Two of these run from front to back in a rack drawer and part it into three rows of disc cases. That makes 8,000 a year.

Datum: the drawer's inside front wall, top of its rubber mat.

- The drawer is 370 long inside. A fixed edge passes 157 above the mat. Cases are 142 high and must be easy to grip.
- Two cross dividers meet this one at right angles, 146.6 and 242.1 back. They are steel, 1.05 thick with their coat and 90 high. Each is slotted from its top edge down to 70, and has a window 2 wide, from 2.1 to 6.1 up, under that slot.
- The four pieces must hold together when lifted out as a grid, which weighs about 10 N, and come apart by hand.
- Load: cases leaning lightly. The row width suffers with each millimetre of thickness.

Thin steel costs the rows least width, so this is flat 0.91 mm sheet, laser cut, deburred and powder coated, with no bends.

It is 368.8 mm long, 0.6 mm short at each end, so it drops in. At 112 mm high it leaves 30 mm of each case free to grip.

Two slots rise from the lower edge to 70 mm, where they meet the cross dividers' slots. They are 1.4 mm wide; the coat takes about 0.14 mm of that, which still passes a 1.05 mm sheet.

A second slot beside each one leaves a springy finger 2.5 mm wide and 70 mm long. Its barb stands 1 mm into the crossing slot, with a 3.5 mm lead below and a flat top 5.7 mm up. It snaps into the cross divider's window, whose upper edge is 0.4 mm higher in bare metal. The coats on the two edges take about 0.14 mm of that, which leaves 0.26 mm with both dividers' lower edges level. A flat top at 6 mm would have only 0.1 mm in bare metal, and so stand 0.04 mm too high to snap in. Pressing the finger's tip aside undoes it.

The part in OpenSCAD (millimetres):

```openscad
// Long divider. x runs back from 1.9 in front of the drawer's inside front wall, y up from the top of the mat.

$fn = 96;

STOUT = 1.9;
LIGHT = 0.91;
TRAY_D = 370;
TRAY_MIDDLE = STOUT + TRAY_D / 2;
DIVIDER_PLAY = 0.6;
DIVIDER_R = 3;
LONG_H = 112;
CROSSING_W = 1.4;
CROSSING_Z = 70;  // the slots meet high up, which leaves the cross divider's wings a deep root
FINGER_W = 2.5;  // springy edge of the long divider's slot; a thumb on its tip undoes the snap
BARB = 1;
BARB_Z = 5.7;  // 0.4 under the window's upper edge, of which the coats take 0.14
BARB_LEAD = 3.5;
CROSS_Y = [148.5, 244];  // middles of the two cross dividers, along x
eps = 0.01;

module blank() {
    translate([TRAY_MIDDLE, LONG_H / 2])
        offset(r = DIVIDER_R)
            offset(delta = -DIVIDER_R)
                square([TRAY_D - 2 * DIVIDER_PLAY, LONG_H], center = true);
}

module slot() {
    hull() {
        translate([0, CROSSING_Z])
            circle(d = CROSSING_W);
        translate([-CROSSING_W / 2, -1])
            square([CROSSING_W, 1]);
    }
}

// its back sinks into the finger by eps
module barb() {
    polygon([[0, -BARB_LEAD], [eps, -BARB_LEAD], [eps, 0], [-BARB, 0]]);
}

linear_extrude(height = LIGHT, center = true) {
    difference() {
        blank();
        for (y = CROSS_Y, dx = [0, CROSSING_W + FINGER_W])
            translate([y + dx, 0])
                slot();
    }

    for (y = CROSS_Y)
        translate([y + CROSSING_W / 2, BARB_Z])
            barb();
}
```
